The back of the robot's lower leg needs a removable cover over two moving cranks and their rods. All sizes run from the knee axis, in the leg's middle plane. The metal shin has a flat rear face 10.5 mm behind the axis, with M3 threads in the middle, 119 and 189 mm below it. The side covers leave an opening whose long edges lie about 20.7 mm behind the axis and whose upper edge is about 61.5 mm below it; your surface should run on from theirs. The long edges end 212 mm below the knee, where the opening turns forward round the heel. The cranks' screw heads sweep up to 28.2 mm behind the axis, within 31 mm of the middle, and the rods' eyes up to 24.4 mm behind, within 37 mm. When the knee is fully bent, by 148 degrees, the back of the thigh comes to 34.3 mm behind the axis in the middle, about 125 mm below it, and your panel must not touch it. The panel is knocked in falls and grabbed by handlers, but carries no part of the leg's load. An operator must be able to take it off from behind. Plan for 600 a year.

Falls and fingers ask for a tough skin, and 600 a year pay for a simple mould, so the panel is PC-ABS with a 2.4 mm wall.

It reaches from 62.2 to 212 mm below the knee, and its long edges lie 21.2 mm behind the axis, which leaves a narrow seam to the side covers. The back bulges to 33.8 mm, so the inside is at 31.4 mm in the middle. But it curves forward to the sides: 30 mm from the middle, where the cranks' screw heads pass at 28.2 mm, a plain curve would be at 28.7 mm. The 0.5 mm between them is too little for a panel that is knocked and grabbed: pressed in, it would rub on the moving heads. So the wall swells 2 mm further back over the heads' path, 30 mm to each side of the middle, which makes the gap there 2.5 mm. At 37 mm, where the plain curve would leave the rods' eyes only 1.3 mm, the swell is still 1 mm high, which gives them 2.3 mm. It fades into the plain curve at the panel's edges and 17 mm from the middle. The middle stays at 33.8 mm, as the bent knee brings the thigh to 34.3 mm; the swollen sides reach only 33.7 mm.

Two bosses reach forward to the shin's flat face. Each has a 6.2 mm well that is open at the back and ends on a 2.5 mm floor, so an M3 x 8 screw goes in from outside and 5.5 mm of it enters the metal. The bosses stand between the moving rods. They and the wells lie along the direction in which the mould opens, so no slides are needed.

CAD program (build123d, mm):

```python
"""Calf panel."""

import functools
import math
from dataclasses import dataclass
from build123d import *

KNEE_Y = 13
SHIN, ANKLE_Y = 288, 4
WALL = 2.4  # of the moulded shells
SEAM = 0.2  # half the gap between two shells
DRAFT = 1.2
X = Vector(1, 0, 0)
Y = Vector(0, 1, 0)


def row(z, x, y, full, mid=0):
    """One section of a skin. x and y are half sizes or (from, to); mid is the y of its widest line."""
    x, y = (v if isinstance(v, tuple) else (-v, v) for v in (x, y))
    return (z, *x, *y, full, mid)


SHIN_ROWS = (row(-304, (-27, 27), 31.5, 0.95), row(-264, (-37, 28), 32.5, 0.92), row(-232, (-47, 29), 35.5, 0.9), row(-192, (-56.5, 32.6), 42.5, 0.92), row(-152, (-58.5, 33.8), 47.3, 0.95),
             row(-100, (-58.5, 33.8), 48.5, 0.93), row(-58, (-58.5, 33.8), 49, 0.92), row(-40, (-57.5, 39), 51.5, 0.96), row(-18, (-53.5, 50), 53, 1), row(0, 52, 53, 1))


def even(rows, step):
    """Rows at even steps, on curves that pass through the given ones and never overshoot them."""
    spans = [math.hypot(b[0] - a[0], max(abs(v - u) for u, v in zip(a[1:5], b[1:5]))) for a, b in zip(rows, rows[1:])]
    rates = [[(v - u) / h for u, v in zip(a, b)] for a, b, h in zip(rows, rows[1:], spans)]
    slopes = [rates[0], *([2 * p * q / (p + q) if p * q > 0 else 0 for p, q in zip(a, b)] for a, b in zip(rates, rates[1:])), rates[-1]]
    out, count = [], max(round(sum(spans) / step), 8)
    for i in range(count + 1):
        s, k = i * sum(spans) / count, 0
        while k < len(spans) - 1 and s > spans[k]:
            s, k = s - spans[k], k + 1
        t, h = s / spans[k], spans[k]
        out.append([(1 + 2 * t) * (1 - t) ** 2 * a + t * (1 - t) ** 2 * h * p + t * t * (3 - 2 * t) * b + t * t * (t - 1) * h * q for a, b, p, q in zip(rows[k], rows[k + 1], slopes[k], slopes[k + 1])])
    return out


@functools.cache
def softened(points):
    """The line through points with its corners cut off, twice over."""
    for _ in range(2):
        points = [points[0], *((a[0] + t * (b[0] - a[0]), a[1] + t * (b[1] - a[1])) for a, b in zip(points, points[1:]) for t in (0.25, 0.75)), points[-1]]
    return points


def swell(x, z, swells):
    """How far the swells lift the skin at (x, z)."""
    lift, x = 0, abs(x)
    for points, height, blend in swells:
        inside, near, line = False, blend, softened(points)
        for (ax, az), (bx, bz) in zip(line, line[1:]):
            inside ^= (az > z) != (bz > z) and x < ax + (z - az) * (bx - ax) / (bz - az)
            t = min(max(((x - ax) * (bx - ax) + (z - az) * (bz - az)) / ((bx - ax) ** 2 + (bz - az) ** 2), 0), 1)
            near = min(near, math.hypot(x - ax - t * (bx - ax), z - az - t * (bz - az)))
        lift += inside * height * (1 - math.cos(math.pi * near / blend)) / 2
    return lift


def section(z, x0, x1, y0, y1, full, mid, swells=(), back=False):
    """Four arcs from the widest line to the crests; they lean in from that line by the draft. Swells lift the front, or the back of a limb, which looks toward +x."""
    centre, arcs = (x0 + x1) / 2, []
    for x, y in ((x1, y1), (x0, y1), (x0, y0), (x1, y0)):
        corner = x - math.copysign(math.tan(math.radians(DRAFT)) * full * (y - mid), x - centre)
        arcs.append(Edge.make_bezier((x, mid, z), (corner, mid + full * (y - mid), z), (centre + full * (corner - centre), y, z), (centre, y, z)))
    if swells and back:
        half = [*(arcs[0] @ (k / 36) for k in range(36)), Vector(centre, y1, z)]
        half = [p + Vector(swell(p.Y, z, swells), 0, 0) for p in half]
        points = [Vector(p.X, -p.Y, z) for p in half[:0:-1]] + half
        arcs = [Edge.make_spline(points, parameters=list(range(len(points)))), *arcs[1:3]]
    elif swells:
        half = [arcs[3] @ (k / 36) for k in range(37)]
        half = [p - Vector(0, swell(p.X, z, swells) * min((mid - p.Y) / 30, 1), 0) for p in half]
        points = half + [Vector(-p.X, p.Y, z) for p in half[-2::-1]]
        arcs[2:] = [Edge.make_spline(points, parameters=list(range(len(points))))]
    return Wire(arcs)


def run_out(last, before_last, step):
    """One more row, which leans half as much."""
    changes = [(a - b) / 2 for a, b in zip(last[1:], before_last[1:])]
    rise = math.sqrt(max(step**2 - max(c * c for c in changes), 1))
    return [last[0] + math.copysign(rise, step), *(a + c for a, c in zip(last[1:], changes))]


@functools.cache
def skin(rows, inset=0.0, fork=False, shut=(False, False), swells=(), back=False):
    """The smooth solid through rows, or the room that lies inset inside it and runs out of each end that isn't shut. A fork ends in a barrel about y."""
    step = max(4, 0.6 * min(blend for *_, blend in swells)) if swells else 9
    fine = even(rows, step)
    if inset:
        near = [(fine[max(k - 1, 0)], fine[min(k + 1, len(fine) - 1)]) for k in range(len(fine))]
        fine = [[r[0], *(r[i] + inset * min(math.hypot(1, (b[i] - a[i]) / (b[0] - a[0])), 2.8) * (1 if i % 2 else -1) for i in range(1, 5)), *r[5:]] for r, (a, b) in zip(fine, near)]
        below, above = ([2 * a - b for a, b in zip(*ends)] for ends in (fine[:2], fine[:-3:-1]))
        fine = [below] * (not shut[0]) + fine + [above] * (not (shut[1] or fork))
    for _ in range(14 if swells else 0):  # straight run-outs keep the ends calm
        fine = [run_out(fine[0], fine[1], -step), *fine, run_out(fine[-1], fine[-2], step)]
    if fork:
        fine[-1][1:5] = [v - math.copysign(inset, v) for v in rows[-1][1:5]]
    wires = [section(*r, swells, back) for r in fine]
    solid = Solid.make_loft(wires)
    if fork:
        side = [e for e in wires[-1].edges() if e.center().X > 0]
        half = Face(Wire([*side, Edge.make_line((0, fine[-1][3], 0), (0, fine[-1][4], 0))]))
        solid = solid.fuse(Solid.revolve(half, 180, Axis((0, 0, 0), (0, -1, 0))))
    if swells or inset and any(shut):
        solid = solid.intersect(slab(z=(rows[0][0] + inset * (1 if shut[0] else -5), rows[-1][0] - inset * (1 if shut[1] else -5)))).solid()
    return solid


def slab(x=(-400, 400), y=(-400, 400), z=(-400, 1400)):
    """A box between these bounds; a single number is a half size."""
    x, y, z = (sorted(v) if isinstance(v, tuple) else (-v, v) for v in (x, y, z))
    return Solid.make_box(x[1] - x[0], y[1] - y[0], z[1] - z[0], Plane((x[0], y[0], z[0])))


def outline(points):
    """A polygon through (u, v) or (u, v, corner radius)."""
    with BuildSketch() as sketch:
        turn = sum(a[0] * b[1] - a[1] * b[0] for a, b in zip(points, [*points[1:], points[0]]))
        Polygon(*[p[:2] for p in (points if turn > 0 else points[::-1])], align=None)
        for u, v, radius in (p for p in points if len(p) > 2):
            fillet(sketch.vertices().sort_by_distance((u, v, 0))[0], radius)
    return sketch.sketch


def prism(sketch, along, start, end):
    """A sketch, or the outline of its points, drawn out along "x" (u, v = y, z), "y" (x, z) or "z" (x, y)."""
    sketch = sketch if isinstance(sketch, Compound) else outline(sketch)
    plane = {"x": Plane.YZ.offset(start), "y": Plane.XZ.offset(-start), "z": Plane.XY.offset(start)}[along]
    return Solid.extrude(plane * sketch.face(), Vector(*((end - start) * (along == a) for a in "xyz")))


def rod(d, start, end, d_end=None):
    """A cylinder, or a cone, between two points."""
    way = Vector(end) - Vector(start)
    plane = Plane(start, z_dir=way)
    return Solid.make_cone(d / 2, d_end / 2, way.length, plane) if d_end else Solid.make_cylinder(d / 2, way.length, plane)


THREADS = {2: (0.4, 2.4, 4.4), 2.5: (0.45, 2.9, 5.2), 3: (0.5, 3.4, 6.2), 4: (0.7, 4.5, 8.5), 5: (0.8, 5.5, 10.8), 8: (1.25, 9, 15)}


def frame(origin, z, x=None):
    """A place whose z axis points along z."""
    return Plane(origin, x_dir=x, z_dir=z).location


def on(at, places):
    return [at * p for p in places]


TURN = Rot(0, 0, 90)
ANKLE_DRIVES = (-86, -152)  # below the knee
CRANK_Y = 20
SPINE_Y = (-12, CRANK_Y - 0.5)
KNEE_FRAME = Pos(0, KNEE_Y - ANKLE_Y, SHIN) * TURN
BETWEEN_DRIVES = SHIN + sum(ANKLE_DRIVES) / 2
CALF_SEATS = [frame((0, SPINE_Y[1], z), Y) for z in (BETWEEN_DRIVES, 99)]


@dataclass
class Moulding:
    """A shell that is cut from a skin. body(inset) gives the skin, and keep the share of it that lies before the parting."""

    body: object
    pull: Vector
    keep: object
    bosses: tuple = ()  # grow from the inside of the wall
    ribs: tuple = ()  # likewise, but stand in a notch
    outside: tuple = ()  # windows, recesses and screw wells
    inside: tuple = ()  # holes for inserts
    pads: tuple = ()  # stand proud of the skin
    wall: float = WALL
    recess: tuple = ()  # for a cap
    drilled: tuple = ()  # after moulding


def drafted(at, d, start, end):
    """A round boss or pin that widens from start to end."""
    return at * rod(d, (0, 0, start), (0, 0, end), d + 2 * abs(end - start) * math.tan(math.radians(0.8)))


def well(seat, reach, m=3):
    """For a screw that goes in from outside: its boss."""
    _, hole, head = THREADS[m]
    return drafted(seat, head + 3.6, 0, reach), [drafted(seat, head, 2.5, reach), seat * rod(hole, (0, 0, -1), (0, 0, 3))]


def wells(seats, reach, m=3):
    made_up = [well(seat, reach, m) for seat in seats]
    return [boss for boss, _ in made_up], [hole for _, holes in made_up for hole in holes]


# Swells of the calf's back: (outline on one side as (distance from the middle, z), height, width of the blend inside the outline)
CALF_SWELLS = (
    (((17, -125), (17, -72), (23, -64), (36, -64), (44, -73), (44, -80), (44, -148), (44, -156), (39, -182), (32, -190), (23, -190), (17, -180), (17, -125)), 2, 14),  # room for the cranks' screw heads
)


def calf_skin(inset):
    """The shin's skin with its back swollen; at the panel's edges it runs on from the side covers."""
    return skin(SHIN_ROWS, inset, swells=CALF_SWELLS, back=True)


def calf_edge(grow):
    return [(99, -62 + grow), (21 - grow, -62 + grow, 6), (21 - grow, -212)]


def calf_panel():
    bosses, holes = wells(on(KNEE_FRAME.inverse(), CALF_SEATS), 30)
    return Moulding(calf_skin, X, prism([*calf_edge(-SEAM), (99, -212)], "y", -99, 99), ribs=bosses, outside=holes)


m = calf_panel()

with BuildPart() as shell:
    add(m.body(0))
    if m.pads:
        add(m.pads)
    add(m.keep.fuse(*m.ribs) if m.ribs else m.keep, mode=Mode.INTERSECT)
    add(m.body(m.wall).cut(*m.bosses, *m.ribs) if m.bosses or m.ribs else m.body(m.wall), mode=Mode.SUBTRACT)
    for cutters in (m.recess, m.outside, m.inside, m.drilled):
        if cutters:
            add(cutters, mode=Mode.SUBTRACT)

result = shell.part
```
